- Shields a scanning lidar on a robot's flank, the first thing to scrape a door frame.
- Datum: the lidar's axis, on the side wall's outer face. That face is an upright strip, 84 mm wide and centred on the axis, 1 mm proud of the flat panel behind it.
- Lidar head: 76 mm across, standing 26 mm out. It scans a plane parallel to the wall.
- It must see freely ahead and behind. Straight up and straight down, up to 20° each may be hidden.
- Screws, 2.9 mm tapping, come from inside 43 mm above and below the axis and reach 6 mm out of the wall. They also hold the lidar.
- Scrape: 100 N along the wall, at the outer end.
- Wiped daily; 200 a year.

The scan has to pass between wall and guard, so the guard is a cap on struts. The only directions that may be hidden are up and down, and the screws are there too, so each strut stands on a screw.

The cap is 7 mm thick, and its underside is 27 mm out, 1 mm clear of the lidar. It is 88 mm across, or 93 over its two small lugs, with rounded edges that slide off a door frame. A 3 mm ring spreads the load on the wall, and 24 mm stay open between ring and cap.

The ring is wider than the strip: 96 mm, or 104 over its lugs, on 84. With a flat back, each side would overhang the panel and leave a slit 1 mm high and up to 10 mm deep, where a cloth can't reach. So the ring's back steps down 1 mm to the panel, from 42.5 mm either side of the axis outward.

Each strut is 12 × 7 mm, its long side along the wall, where the scrape comes from. It hides about 16 degrees. With 50 N on each, 31 mm above the ring, the root sees about 13 MPa, well within what PA12 carries.

Cap, struts and ring in one piece would need a mould with slides. At 200 a year I print them in nylon powder and paint them. The 2.3 mm screw bores are 10 mm deep.

The part in CadQuery (millimetres):

```python
"""Lidar guard. A ring with a foot on the strip, two struts, and a cap over the lidar's head.

z points out of the wall and y up, so the foot points down.
"""

import cadquery as cq

LIDAR_D = 76
LIDAR_BASE_D = 96
LIDAR_EARS = 43
STRIP_W, T_STRIP = 84, 1
GUARD_D, GUARD_H, GUARD_CAP, GUARD_STRUT, GUARD_FOOT = 88, 34, 7, (12, 7), (16, 58)

back = cq.Workplane("XY", origin=(0, 0, -T_STRIP))
foot = (
    cq.Workplane("XY")
    .center(0, -GUARD_FOOT[1] / 2)
    .rect(*GUARD_FOOT)
    .extrude(3)
    .edges("|Z")
    .fillet(2)
)
ring = (
    back.circle(LIDAR_BASE_D / 2)
    .extrude(T_STRIP + 3)
    .union(back.slot2D(LIDAR_BASE_D + 8, 30).extrude(T_STRIP + 3))
    # beside the strip, the ring's back steps down to the panel
    .cut(back.rect(STRIP_W + 1, 2 * LIDAR_BASE_D).extrude(T_STRIP))
    .union(foot)
    .cut(back.circle(LIDAR_D / 2 + 1).extrude(T_STRIP + 3))
)

top = cq.Workplane("XY", origin=(0, 0, GUARD_H - GUARD_CAP))
cap = (
    top.circle(GUARD_D / 2)
    .extrude(GUARD_CAP)
    .union(top.slot2D(GUARD_D + 5, 20).extrude(GUARD_CAP))
    .edges("|Z")
    .filter(lambda e: abs(e.Center().y) > 1)
    .fillet(8)
    .faces(">Z")
    .edges()
    .fillet(1.5)
)

ears = cq.Workplane("XY").rarray(1, 2 * LIDAR_EARS, 1, 2)
struts = ears.slot2D(*GUARD_STRUT).extrude(GUARD_H - 2)
holes = ears.circle(1.15).extrude(10)

result = ring.union(struts).union(cap).cut(holes)
```
